- Job: a beam across the chassis of a welding positioner, behind the two upright plates that carry its tilt drive. It keeps them from being pushed back.
- It spans 3,415.3 mm between the inner faces of the chassis sides.
- One tie is centred 1,480 mm above the floor, the other 2,229 mm; both lie against the drive plates' rear faces.
- Worst load on one tie: 160 kN rearward, centred 653 mm from one end, and 100 kN at the same distance from the other.
- Room at the upper place: from the 20 mm dowel holes centred at 2,099 mm up to the plates' top edge at 2,331 mm.
- Indoors, dry. Eight are needed a year.

Treated as a beam resting on the two chassis sides, the tie has a reaction of about 149 kN at the heavier end. The moment there is 149 x 0.653 = 97 kN m.

A box section of 203.2 x 203.2 x 12.7 mm has about 540,000 mm³ with its rounded corners, so it bears 180 MPa. That is about half the yield of S355, and the weld to the chassis sides stiffens it further. A box also resists twist when the drive plates try to lean, which an open channel would do poorly.

At the upper place the section's top is flush with the plates' edge, and its underside stays 19 mm above the dowel holes.

It is stock tube, sawn square to 3,415.3 mm and welded in. Both ties are the same piece, with no holes or end plates: the flat sides lie directly on the drive plates.

The model, in CadQuery:

```python
"""Cross tie, drawn standing on one sawn end at z = 0; in the chassis it lies level, and z here is not height above the floor."""

import cadquery as cq

IN = 25.4
T13 = 12.7
T19 = 19.05
T25 = 25.4
BASE_X = 69 * IN
LUG_PLAY = 0.5
SIDE_X = BASE_X - T19 - LUG_PLAY
INNER_X = SIDE_X - T25
TIE = 8 * IN


def box_section(width, height, wall, length):
    outline = cq.Workplane("XY").rect(width, height).extrude(length).edges("|Z").fillet(2 * wall)
    bore = (
        cq.Workplane("XY")
        .rect(width - 2 * wall, height - 2 * wall)
        .extrude(length)
        .edges("|Z")
        .fillet(wall)
    )
    return outline.cut(bore)


result = box_section(TIE, TIE, T13, 2 * INNER_X)
```
